We need a tray that carries the battery of a wheeled robot, 120 a year. Datum: the middle of the robot, on top of two steel cross beams; x runs lengthwise.

- The beams support the tray from 125 to 262 mm either side of the middle. Between them nothing supports it, and the wheel motors there rise to 3 mm below the top of the beams. Each beam has M8 threads, 20 mm deep, at x = 230, y = ±100.
- Side walls stand at y = ±155, from x = -125 to 125.
- The battery is 440 × 286 × 125 mm and weighs 34 kg. Its foot is 484 × 240 × 4 mm, with Ø9 holes over the M8 threads.
- Rails on the battery's sides reach y = ±151, from 65 mm above the beams upward. Stay below them.

The battery slides in and out along x, by hand, and must not catch on your part. The place is dry, but the tray gets scraped.

The tray has to bridge 250 mm between the beams and carry a heavy pack. A flat 3 mm sheet would sag about 0.75 mm with all 334 N in the middle: 334 × 250³ / (48 × 210,000 × 690). Two upturned sides, 40 mm high overall, make it a channel and almost remove the sag. 

The channel is 300 mm wide inside, which leaves 7 mm each side of the pack. Once the pack's rails are between the walls, they have 4 mm to them, so if the pack runs straight, they meet the walls before it meets the tray. Until then, or when it runs askew, the pack can touch the tray's sides, which are straight and smooth. Outside it is 306 mm, 2 mm clear of each wall. Its length of 484 mm matches the battery's foot.

Laser cutting, two bends and two countersinks in S235 need no tooling of their own. Four Ø9 holes let the battery's own M8 screws hold the tray too. But these screws come out before the pack slides, and with them alone the tray would then be loose: the pack presses on it with 334 N, and it presses on the beams with only 42 N more, so it could slide along with the pack. So two countersunk M4 × 12 screws of its own hold it to the beams, through Ø4.5 holes at x = ±180, y = 0. The beams' designer is asked for an M4 thread, 12 mm deep, under each. The holes are countersunk to Ø9.5 from above, which puts the Ø8.96 heads 0.27 mm below the surface. A screw can sit 0.25 mm off centre in its hole, which lifts its head by as much, so the heads still stay clear of the pack. Zinc plating protects the sheet.

The part in FreeCAD (millimetres):

```python
"""Battery tray. z = 0 is the ground, 130 below the top of the beams."""

import FreeCAD as App
import Part
from FreeCAD import Vector

CLEAR = {2.5: 2.9, 3: 3.4, 4: 4.5, 5: 5.5, 6: 6.6, 8: 9, 10: 11}
BEAM_Z = 110
BEAM_T = 20
BEAM_TOP = BEAM_Z + BEAM_T
BATTERY_SCREW_AT = (230, 100)
TRAY_X, TRAY_Y, TRAY_T, TRAY_H = 242, 150, 3, 40
TRAY_SCREW_X, TRAY_SCREW_SINK = 180, 9.5  # the tray's own M4 screws; their heads lie below the sliding pack


def drill(shape, places, d, depth, sink=0):
    """A pattern of like holes. Each place lies at a mouth, with z out of the metal."""
    for p in places:
        shape = shape.cut(Part.makeCylinder(d / 2, depth, p - Vector(0, 0, depth)))
        if sink:  # diameter of a countersink
            height = sink / 2 + 0.5
            shape = shape.cut(Part.makeCone(0.5, sink / 2 + 1, height, p + Vector(0, 0, 1 - height)))
    return shape


def corners(at, z=0):
    return [Vector(i * at[0], j * at[1], z) for i in (-1, 1) for j in (-1, 1)]


def battery_screws(z):
    return corners(BATTERY_SCREW_AT, z)


def rounded_block(y, z, radius):
    """A block as long as the tray, from z up, with its two long bottom edges rounded."""
    block = Part.makeBox(2 * TRAY_X, 2 * y, TRAY_H, Vector(-TRAY_X, -y, z))
    edges = [e for e in block.Edges
             if abs(e.CenterOfMass.z - z) < 0.01 and abs(abs(e.CenterOfMass.y) - y) < 0.01]
    return block.makeFillet(radius, edges)


tray = rounded_block(TRAY_Y + TRAY_T, BEAM_TOP, 2 * TRAY_T)
tray = tray.cut(rounded_block(TRAY_Y, BEAM_TOP + TRAY_T, TRAY_T))
tray = drill(tray, battery_screws(BEAM_TOP + TRAY_T), CLEAR[8], TRAY_T)
tray = drill(tray, [Vector(i * TRAY_SCREW_X, 0, BEAM_TOP + TRAY_T) for i in (-1, 1)],
             CLEAR[4], TRAY_T, sink=TRAY_SCREW_SINK)

result = tray
Part.show(result)
```
